This root joins a drone's rear left arm, a 50 x 46 mm carbon tube starting 38 mm outboard of a socket's mouth, to that socket; 340 N of lift acts 916 mm outboard. Going inboard from the mouth, the 44 mm bore bears at 0 to 16 and 92 to 108 mm. From below come a sprung 5 mm pin at 32, its tip 19 mm under the axis, and at 82 a 10 mm jacking pad, 21 mm under it, with a 3.8 mm dog. At 104 a 5 mm key reaches in from above to 19.5 mm from the axis, and an M4 screw from the right, looking outboard, 8 mm below the axis, to 18 mm. A 30 x 16 mm plug threads through, and its 36.7 mm holder, 12 mm long with a 4.7 mm lug on top, 10 mm left of the axis, ends at 120. M4 screws enter 66 outboard from below and 101 from both above and below. Hands fit it outdoors; 40 a year.

The socket allows 44 mm outside. A 36 mm bore passes the plug and leaves a shoulder behind the holder's 37 mm seat. At the mouth 340 N x 916 mm = 311 N m bends that ring to 69 MPa, so 7075-T6 has ample strength. It is turned, then milled for its notches.

The tail is 43.86 mm before 30 µm of hard anodising, which stands up to repeated plugging and leaves a sliding fit. A 54 mm collar stops it at the mouth. Beyond, a 45.8 mm spigot, 75 mm long, leaves 0.1 mm of glue all round in the tube.

Three notches open at the tail's end, for key, holder lug and the M4 screw. That last one is this corner's code: an arm without it butts on the screw 18 mm short of home.

Underneath, a 30° ramp at the tip pushes the sprung pin down. The pad's flat has a ramp at each end so that the pin rides over it, and its dog hole is 4 mm, too small for the pin to drop into.

The part in CadQuery (millimetres):

```python
"""Arm spigot D."""

import math
import cadquery as cq

DOWEL_D = 5
FLANGE_T = 8
ARM_BORE = 44
HARD_COAT, TAIL_PLAY = 0.03, 0.08  # tail and lands are hard anodised, and half of each coat grows outward; the play is what the coats leave
MOUTH_X, TAIL_END, TAIL_D, TAIL_BORE, TAIL_CHAMFER = FLANGE_T / 2, -116, ARM_BORE - TAIL_PLAY - 2 * HARD_COAT, 36, 1.5
COLLAR_D, COLLAR_END = 54, 42
SPIGOT_D, SPIGOT_L, SPIGOT_BORE = 45.8, 75, 38  # 0.1 of glue a side
TUBE_SCREW_X, KEY_NOTCH, LUG_NOTCH, LUG_Y = 70, 21, 13, 10
PEG_PLAY = 0.1  # round whatever clocks the arm
CODES = [(1, 1), (-1, 1), (1, -1), (-1, -1)]  # A to D, one for each corner: the side and the level at which its socket has a code screw and its arm a notch
CODE_Z = 8
CODE_NOTCH = 19
LOCK_X = -78
LOCK_Z = -21
LOCK_FLAT = 16
DOG_HOLE = 4  # too small for the catch's pin, which rides over it
CATCH_X = -28
CATCH_PIN = 5
RAMP, RAMP_NOSE = 30, 18.8  # the tail's ramps push the catch's pin aside; the first begins this far under the axis, just above the pin's tip
HOLDER = (37, 12)
STAY_X = 105


def bore(d, z, both=False):
    """A cutter for a plain hole at height z, from the axis out through the +x wall, or through both walls."""
    return cq.Workplane("YZ", origin=(0, 0, z)).circle(d / 2).extrude(COLLAR_D, both=both)


def arm_spigot(side, level):
    """Its z axis is the arm's and runs outboard, from an origin 4 mm inboard of the socket's mouth, and +x is the underside. The tail plugs into the socket as far as the collar; the tube is bonded on beyond."""
    tip, tail, spigot, run = COLLAR_END + SPIGOT_L, TAIL_D / 2, SPIGOT_D / 2, 1 / math.tan(math.radians(RAMP))
    notches = [("YZ", LUG_Y, LUG_NOTCH, -1), ("YZ", 0, KEY_NOTCH, -1), ("XZ", -level * CODE_Z, CODE_NOTCH, -side)]
    piece = (
        cq.Workplane("XZ")
        .polyline([(HOLDER[0] / 2, TAIL_END), (tail - TAIL_CHAMFER, TAIL_END), (tail, TAIL_END + TAIL_CHAMFER), (tail, MOUTH_X), (COLLAR_D / 2, MOUTH_X), (COLLAR_D / 2, COLLAR_END),
                   (spigot, COLLAR_END), (spigot, tip - 1), (spigot - 1, tip), (SPIGOT_BORE / 2 + 1, tip), (SPIGOT_BORE / 2, tip - 1), (SPIGOT_BORE / 2, MOUTH_X + 1), (TAIL_BORE / 2, MOUTH_X),
                   (TAIL_BORE / 2, TAIL_END + HOLDER[1]), (HOLDER[0] / 2, TAIL_END + HOLDER[1])])
        .close()
        .revolve(360, (0, 0), (0, 1))
    )
    for plane, across, length, toward in notches:  # for the plug holder's lug, the socket's key and the corner's code screw
        piece = piece.cut(
            cq.Workplane(plane).center(across, TAIL_END).slot2D(2 * length, DOWEL_D + PEG_PLAY, 90).extrude(toward * COLLAR_D)
        )

    # the ramp at the tail's end, and the lock screw's seat with a ramp at each end
    rim, half = ARM_BORE / 2, LOCK_FLAT / 2
    end_ramp = [(RAMP_NOSE, TAIL_END), (rim, TAIL_END), (rim, TAIL_END + run * (rim - RAMP_NOSE))]
    seat = [(x, LOCK_X + s * (half + run * (x + LOCK_Z))) for x, s in ((-LOCK_Z, -1), (rim, -1), (rim, 1), (-LOCK_Z, 1))]
    for points in (end_ramp, seat):
        piece = piece.cut(cq.Workplane("XZ").polyline(points).close().extrude(tail, both=True))

    return (
        piece.cut(bore(DOG_HOLE, LOCK_X))
        .cut(bore(CATCH_PIN + 3 * PEG_PLAY, CATCH_X))
        .cut(bore(4, TUBE_SCREW_X))
        .cut(bore(4, STAY_X, both=True))
    )


result = arm_spigot(*CODES[3])
```
